- Turns a screw's rotation into the stroke that opens and closes a gripper.
- Datum: the screw's axis, at the height of the two lever pins.
- Screw: M6 × 1, stainless, greased. Pull 400 N, stroke 10.5 mm at up to 6.7 mm/s.
- Guides: two plates with inner faces 10 mm either side of the axis (y), each 5 mm thick with a 6 mm slot. They keep the nut from turning, against 0.25 N m. The slots end 4.25 mm above the pins with the gripper open, and 13 mm below them with it shut.
- Levers: two forks, 7.6 mm thick, centred on y = 0, with 0.3 mm of float to either side. They work on 3 mm pins, 18 mm long, at x = ±8, with 220 N each. The fork tips swing to within 4.9 mm of the axis.
- 400 a year.

The nut slides on a stainless screw and in aluminium slots, under load and grease. Brass runs well against both. It is milled from flat bar, as nearly every face is flat.

Height is 16 mm, from 4 mm above the pins to 12 mm below, which uses most of the slots' length. The thread then bears 400 N on about 145 mm², under 3 MPa.

The body is 22 × 19.8 mm. Two tongues, 5.92 mm wide, reach 4 mm into the plates and take the turning moment with about 10 N each.

Each fork works in a pocket 9.6 mm wide, 1 mm clear on both sides. Between the pockets stands a web of 8.4 mm. The fork tips pass it by 0.7 mm, so it cannot be thicker, and it leaves 1.2 mm of brass beside the thread.

The pockets' inner corners have a 1.5 mm radius, which a fork tip clears by 0.35 mm even when it has floated 0.3 mm to the side. With a 2.5 mm radius a centred tip would clear them by only 0.14 mm, and a floated one would run 0.06 mm into them.

The pins are pressed into 2.98 mm holes through both pocket walls. Bearing pressure there is 110 N / (3 × 4.2) = 9 MPa.

CAD program (OpenSCAD, mm):

```openscad
// Drive nut. Its tongues slide in the cheeks; z = 0 is at its pins. Thread, tongues and forks run in lithium grease with MoS2

$fn = 96;

PRESS = 0.02;
PIN_D = 3;
TAIL_W = 7.6;
CHEEK_Y = 10;
NUT_PIN_X = 8;
NUT_L = 22;
NUT_H = 16;
NUT_TOP = 4;
NUT_WEB = 8.4;
TONGUE_W = 5.92;
TONGUE_H = 4;
SPINDLE_D = 6;
NUT_WIDE = 2 * CHEEK_Y - 0.2;

module rounded_rectangle(l, w, r) {
    offset(r = r)
        square([l - 2 * r, w - 2 * r], center = true);
}

module nut_outline() {
    difference() {
        square([NUT_L, 2 * (CHEEK_Y + TONGUE_H)], center = true);
        for (side = [1, -1])
            translate([side * (NUT_WEB / 2 + 10), 0])
                rounded_rectangle(20, TAIL_W + 2, 1.5);  // rounder corners would catch the fork tips
    }
}

module nut() {
    difference() {
        translate([0, 0, NUT_TOP - NUT_H])
            linear_extrude(NUT_H)
                nut_outline();

        for (x = [-1, 1], y = [-1, 1])
            translate([x * (TONGUE_W + 10) / 2, y * (NUT_WIDE + 10) / 2, 0])
                cube([10, 10, 2 * NUT_H], center = true);

        cylinder(h = 2 * NUT_H, d = SPINDLE_D, center = true);

        for (x = [NUT_PIN_X, -NUT_PIN_X])
            translate([x, 0, 0])
                rotate([90, 0, 0])
                    cylinder(h = NUT_WIDE + 2, d = PIN_D - PRESS, center = true);
    }
}

nut();
```
